A robot's hand hangs from its wrist on this part, which swings sideways about a front-to-back axis, 86° one way and 41° the other. Take the wrist centre as datum. In front, a servo's output face lies 30 mm from it, with four M2.5 threads on a 14 mm circle. Behind, the axis is carried by a ball bearing 16 mm outside and 5 mm wide, whose outer face is 36 mm from the centre. The wrist body between them reaches 29 mm back. The hand's flange lies 51 mm below the centre and has four M3 threads on a 28 mm circle. Covers on both sides of the forearm stand 42 mm out from the axis, and the part must pass them at full swing. The hand carries 3 kg, 45 mm below its flange; the servo can give 5 N m. Make 2,000 a year.

The hand needs support at both ends of the axis, so the part is a stirrup: two arms and a base. I mill it from one block of 6061-T6, because the servo's face and the bearing seat must line up. A bent strip would be cheaper but wouldn't hold that.

The arms are 6 mm thick, from 30 to 36 mm out. That leaves 1 mm beside the wrist body, and room for the 5 mm bearing with a 1 mm lip behind it. They are 26 mm wide round the axis and narrow to 16 mm at the base. If the front arm alone takes the servo's 5 N m, the stress there is 5,000 / (6 × 16² / 6) = 20 MPa. The load itself needs only 3 × 9.81 × 0.096 = 2.8 N m.

The base is 5 mm thick, so its inner face is 46 mm from the axis and passes the covers at 42 mm. It widens to 50 mm round the hand's screws. The inside corners have a 4.2 mm radius for the cutter.

CAD program (FreeCAD, mm):

```python
"""Hand bracket."""

import math
import FreeCAD as App
import Part
from FreeCAD import Vector


def pair(*points):
    """The points, and their mirror images across the second axis."""
    return [*points, *[(-p[0], *p[1:]) for p in points[::-1] if p[0]]]


PALM = 51  # wrist centre down to the hand's flange
CLEAR = {2: 2.4, 2.5: 2.9, 3: 3.4, 4: 4.5, 5: 5.5, 6: 6.6}  # ISO 273
BEARINGS = {"688": (8, 16, 5), "6900": (10, 22, 6), "6801": (12, 21, 5), "6802": (15, 24, 5), "6803": (17, 26, 5), "6805": (25, 37, 7)}
LEAD = 0.4  # lead-in chamfer of every seat
TIGHT = 0.02  # a ball bearing's seat in a link under the bearing
BOLT_ANGLES = (45, 135, 225, 315)
HORN_CIRCLE = 14
WRIST_ARM = (30, 36)
HAND_BASE = 5
HAND_CIRCLE = 28
PIVOT = "688"
X, Y, Z = Vector(1, 0, 0), Vector(0, 1, 0), Vector(0, 0, 1)


def polar(radius, *angles):
    return [(radius * math.cos(math.radians(a)), radius * math.sin(math.radians(a))) for a in angles]


def outline(*corners):
    """A polygon (u, v, radius) with rounded corners."""
    points = [Vector(c[0], c[1], 0) for c in corners]
    spans = []
    for k, corner in enumerate(corners):
        here, radius = points[k], corner[2] if len(corner) > 2 else 0
        back = (points[k - 1] - here).normalize()
        on = (points[(k + 1) % len(points)] - here).normalize()
        half = back.getAngle(on) / 2
        leg = radius / math.tan(half)
        crown = here + (back + on).normalize() * (radius / math.sin(half) - radius) if radius else None
        spans.append((here + back * leg, crown, here + on * leg))
    edges = []
    for k, (start, crown, end) in enumerate(spans):
        if (start - spans[k - 1][2]).Length > 1e-6:
            edges.append(Part.LineSegment(spans[k - 1][2], start).toShape())
        if crown is not None:
            edges.append(Part.Arc(start, crown, end).toShape())
    return Part.Face(Part.Wire(edges))


def rect(u0, u1, v0, v1, radius=0):
    return outline((u0, v0, radius), (u1, v0, radius), (u1, v1, radius), (u0, v1, radius))


def drill(points, d, depth, way):
    return [Part.makeCylinder(d / 2, depth, p, way) for p in points]


def bearing_seat(place, way, name, deep, thick):
    """A ball bearing's seat, with a lip that bears on the outer ring only."""
    d = BEARINGS[name][1] - TIGHT
    return [
        Part.makeCone(d / 2 + LEAD, d / 2, LEAD, place, way),
        *drill([place], d, deep, way),
        *drill([place], BEARINGS[name][1] - 3, thick, way),
    ]


inner, outer = WRIST_ARM

arms = outline(*pair((8, -PALM), (8, -30, 20), (13, -10, 20), (13, 13, 13)))
arms.Placement = App.Placement(Vector(0, outer, 0), App.Rotation(X, 90))
arms = arms.extrude(Y * (-2 * outer))

# the sketch's x and y lie along y and z
gap = rect(-inner, inner, HAND_BASE - PALM, 30, 4.2)
gap.Placement = App.Placement(Vector(-20, 0, 0), App.Rotation(Vector(1, 1, 1), 120))
gap = gap.extrude(X * 40)

flange = outline(*pair((8, -inner), (8, -25, 6), (25, -13, 16), (25, 13, 16), (8, 25, 6), (8, inner)))
flange.translate(Vector(0, 0, -PALM))
flange = flange.extrude(Z * HAND_BASE)

part = arms.cut(gap).fuse(flange).removeSplitter()

horn_holes = [Vector(x, -inner, z) for x, z in polar(HORN_CIRCLE / 2, *BOLT_ANGLES)]
hand_holes = [Vector(x, y, -PALM) for x, y in polar(HAND_CIRCLE / 2, *BOLT_ANGLES)]
part = part.cut([
    *drill(horn_holes, CLEAR[2.5], outer - inner, -Y),
    *bearing_seat(Vector(0, outer, 0), -Y, PIVOT, 5, outer - inner),
    *drill(hand_holes, CLEAR[3], HAND_BASE, Z),
])

result = part.removeSplitter()
Part.show(result)
```
